This piece carries a 74.5 x 53.3 x 1.6 mm controller board on a robot's 3 mm deck, where 2.9 x 9.5 mm screws come up from below at (±20, ±14) from its centre. The board spans x = -38 to 36.5 and has 2.5 mm holes at (-22.8, 24.2), (28, -19), (28, 8.9) and (-24, -24.1), pins reaching 1.4 mm below it, and a power jack whose corner is 1.5 mm from the last hole's centre. That jack and a USB socket project past the board's -x end, a second board lies 11 mm above the first, a hand presses down with 50 N, and yearly need is 3,000.

A moulded ABS tub, 77.2 x 57.4 x 17 mm with 1.6 mm walls, guards three of the board's edges and carries it on four posts 13 mm high. Shared evenly, the hand's 50 N is about 12 N a post. Pressed at its (+x, +y) corner, which lies outside the posts, the board levers up to about 100 N onto the post at (28, 8.9). That is under 9 MPa on the post's thinnest 12 mm², and ABS stands about 40 MPa.

Three posts take 2.2 mm tapping screws. The fourth ends in a plain peg, because a 4.2 mm screw head there would strike the jack. The posts are cored from below, to keep the walls even and free of sink marks. The peg's post has no screw hole, and a core that stopped at 7 mm like the others' would leave its top 6 mm solid, so its core goes up to 11.4 mm. The two posts beside the long walls are joined to them by blocks 4 mm wide. With these alone, the plastic would be up to 3.6 mm thick from hole to outer face, over twice the wall, and both long walls would show sink marks. So the wall behind each of the two posts has a groove in its outer face, 2.4 mm wide at the foot and 1.6 mm deep, which runs up to 11.4 mm. That leaves at most 2 mm between hole and groove. The grooves can be seen, but their edges are clean.

The -x wall stops at 13 mm: the board's end lies over it, and the jack and USB socket pass above. The other end wall stops at 15.4 mm, and both long walls step down in the middle.

Four bosses, 8 mm high, take the deck's screws, which enter them by 6.5 mm. They end well below the board's pins.

The part in build123d (millimetres):

```python
"""Tray."""

import math
from build123d import *

DRAFT, CORE_DRAFT = 0.75, 0.55  # moulded walls; moulded holes and shafts, degrees
SHUT_OFF = 5  # sides of notches, degrees
WALL = 1.6
SMALL_PILOT = 1.75
LARGE_PILOT = 2.3
LARGE_BOSS = 5.8
PCB = 1.6
TRAY_L = 77.2
TRAY_W = 57.4
TRAY_H = 17
TRAY_R = 2.2
TRAY_POST = 13
TRAY_POST_D = 4.4
TRAY_STEP, FOOT_R = 1.6, 0.6
TRAY_NOTCHES = [(24, TRAY_STEP), (20, 2 * TRAY_STEP)]  # width, depth
TRAY_SCREWS, TRAY_BOSS_H, TRAY_POST_CORE = (40, 28), 8, 7
CONTROLLER, CONTROLLER_X = (74.5, 53.3), -38
UNO_HOLES, UNO_PEG = [(15.24, 50.8), (66.04, 7.62), (66.04, 35.56)], (13.97, 2.54)  # Uno R3 hole pattern
BOTTOM = (Align.CENTER, Align.CENTER, Align.MIN)
FLIP = Rot(180, 0, 0)
SIDES = (1, -1)  # the robot's left, then its right


def corners(pitches, y=0):
    return [(a * pitches[0] / 2, y + b * pitches[1] / 2) for b in SIDES for a in SIDES]


def lean(height, degrees=DRAFT):
    return height * math.tan(math.radians(degrees))


def cored_hole(diameter, depth):
    """Cuts a moulded hole along +z. It narrows with depth and has its diameter halfway."""
    Cone(diameter / 2 + lean(depth / 2, CORE_DRAFT), diameter / 2 - lean(depth / 2, CORE_DRAFT), depth, align=BOTTOM, mode=Mode.SUBTRACT)


def downward(spots, z):
    return [Pos(x, y, z) * FLIP for x, y in spots]


TRAY_POSTS = [(x + CONTROLLER_X, y - CONTROLLER[1] / 2) for x, y in (*UNO_HOLES, UNO_PEG)]


def rounded(length, width, radius, rear_more=0):
    """A rounded rectangle; its corners at +y may have more radius."""
    with BuildSketch() as outline:
        Rectangle(length, width)
        fillet(outline.vertices().group_by(Axis.Y)[-1], radius + rear_more)
        fillet(outline.vertices().group_by(Axis.Y)[0], radius)
    return outline.sketch


def tub(length, width, radius, high, low=0, rear_more=0):
    """A rounded block that narrows downward by the draft."""
    with BuildPart() as block:
        for z, inset in ((low, lean(high - low)), (high, 0)):
            with BuildSketch(Plane.XY.offset(z)):
                add(rounded(length - 2 * inset, width - 2 * inset, radius - inset, rear_more))
        loft(ruled=True)
    return block.part


def notch(width, low, high, reach):
    """A cut from the rim down to low, running along y to each side."""
    flare = lean(high - low, SHUT_OFF)
    with BuildPart() as cut:
        with BuildSketch(Plane.XZ):
            Polygon((-width / 2, low), (width / 2, low), (width / 2 + flare, high), (-width / 2 - flare, high), align=None)
        extrude(amount=reach, both=True)
    return cut.part


def tray_notches():
    """Both long walls are stepped down in the middle; one end wall lies under the jack and the USB socket, the other a step under the rim."""
    ends = [Pos(side * (TRAY_L / 2 + 40 - WALL - 0.5), 0) * Rot(0, 0, 90) * notch(TRAY_W - 2 * WALL + 0.2, low, TRAY_H, 40) for side, low in ((-1, TRAY_POST), (1, TRAY_H - TRAY_STEP))]
    return [*ends, *(notch(width, TRAY_H - depth, TRAY_H, TRAY_W) for width, depth in TRAY_NOTCHES)]


with BuildPart() as tray:
    add(tub(TRAY_L, TRAY_W, TRAY_R, TRAY_H))
    fillet(tray.edges().group_by(Axis.Z)[0], FOOT_R)
    add(tub(TRAY_L - 2 * WALL, TRAY_W - 2 * WALL, TRAY_R - WALL + 0.2, TRAY_H, WALL), mode=Mode.SUBTRACT)
    with Locations(TRAY_POSTS):
        Cone(TRAY_POST_D / 2 + lean(TRAY_POST), TRAY_POST_D / 2, TRAY_POST, align=BOTTOM)
    for x, y in (TRAY_POSTS[0], TRAY_POSTS[3]):  # the two posts beside the long walls are joined to them
        with BuildSketch(Plane.XY.offset(WALL)):
            with Locations((x, y + math.copysign(1.9, y))):
                Rectangle(TRAY_POST_D - 0.4, 3)
        extrude(amount=TRAY_POST - WALL, taper=DRAFT)
        with BuildSketch():  # a groove behind the post, as deep as the wall, keeps the plastic even
            with Locations((x, math.copysign(TRAY_W / 2 - lean(TRAY_H), y))):
                Rectangle(2.4, 2 * WALL)
        extrude(amount=TRAY_POST - WALL, taper=DRAFT, mode=Mode.SUBTRACT)
    with Locations(downward(TRAY_POSTS[:3], TRAY_POST)):
        cored_hole(SMALL_PILOT, TRAY_POST - TRAY_POST_CORE)
    with Locations(TRAY_POSTS[:3]):
        Cone(1.3, 1.2, TRAY_POST_CORE, align=BOTTOM, mode=Mode.SUBTRACT)
    with Locations(TRAY_POSTS[3]):  # the peg's post has no screw hole, so its core goes further up
        Cone(1.3, 1.15, TRAY_POST - WALL, align=BOTTOM, mode=Mode.SUBTRACT)
    with Locations((*TRAY_POSTS[3], TRAY_POST)):
        Cone(1.1, 0.9, PCB, align=BOTTOM)
    with Locations(corners(TRAY_SCREWS)):
        Cone(LARGE_BOSS / 2, LARGE_BOSS / 2 - lean(TRAY_BOSS_H), TRAY_BOSS_H, align=BOTTOM)
        cored_hole(LARGE_PILOT, TRAY_BOSS_H)
    add(tray_notches(), mode=Mode.SUBTRACT)

result = tray.part
```
